On each side of a street sweeper's frame, two upright posts need a tie near their lower ends. The same piece carries one hinge of the hopper's floor gate.

- The posts are steel tubes 50 mm wide, and their facing sides are 840 mm apart. Datum: the rear post's front face, at its lower end.
- A round steel hinge boss of 35 mm passes crosswise through the piece and is welded in. Its axis lies 670 mm ahead of the datum and 50 mm above it.
- The gate loads the boss with up to 16.2 kN, of which 15 fore and aft and 6 vertical, at 17.5 mm outside the posts' outer faces.
- The hopper's wall passes 4 mm inside the posts' inner faces.
- Welded beneath it: panel posts 80 and 480 mm ahead of the datum, and a scanner's bracket at 190 mm.
- Outdoors, with wet grit.
- 80 a year.

The boss needs two walls well apart, because its load hangs outside them. A box section gives both, so I saw 840 mm of 100 × 50 × 5 tube in S355. It is as wide as the posts, stays clear of the hopper and welds straight onto them.

One 35 mm hole goes through both side walls at mid-height, 670 mm from the rear end. The walls' middles are 45 mm apart, and the load acts 65 mm from the inner one. The outer wall therefore takes 16.2 × 65 / 45 = 23.4 kN, or 134 MPa of bearing on 35 × 5 mm, before the weld helps.

Between the posts, 6 kN at the hinge bends the rail by at most 6 × 0.67 × 0.17 / 0.84 = 0.81 kN·m, which is 25 MPa. The 15 kN fore and aft act 42.5 mm outside the rail's middle and bend it sideways by at most 15 × 0.0425 × 0.67 / 0.84 = 0.51 kN·m. With the hole counted as empty, that adds 35 MPa, and the force along the rail another 15 MPa. The sum of 75 MPa is far below the 355 MPa at which S355 yields. Sawing and one drilling set-up make the piece, and the frame's coating covers it.

The part in CadQuery (millimetres):

```python
"""Lower rail. z runs forward from the rear post's front face, and y up from the tube's mid-height, 50 above the post's lower end."""

import cadquery as cq

RAIL = (50, 100, 5)
POST_D = 80
REAR_POST_Y = 740
FRONT_POST_Y = 1660
HINGE = (1490, 300)
BOSS_D = 35


def box_tube(size, length):
    width, height, wall = size
    outer = (
        cq.Workplane("XY")
        .box(width, height, length, centered=(True, True, False))
        .edges("|Z")
        .fillet(1.5 * wall)
    )
    inner = (
        cq.Workplane("XY")
        .box(width - 2 * wall, height - 2 * wall, length, centered=(True, True, False))
        .edges("|Z")
        .fillet(0.5 * wall)
    )
    return outer.cut(inner)


body = box_tube(RAIL, FRONT_POST_Y - REAR_POST_Y - POST_D)
boss = (
    cq.Workplane("YZ", origin=(0, 0, HINGE[0] - REAR_POST_Y - POST_D))
    .circle(BOSS_D / 2)
    .extrude(40, both=True)
)

result = body.cut(boss)
```
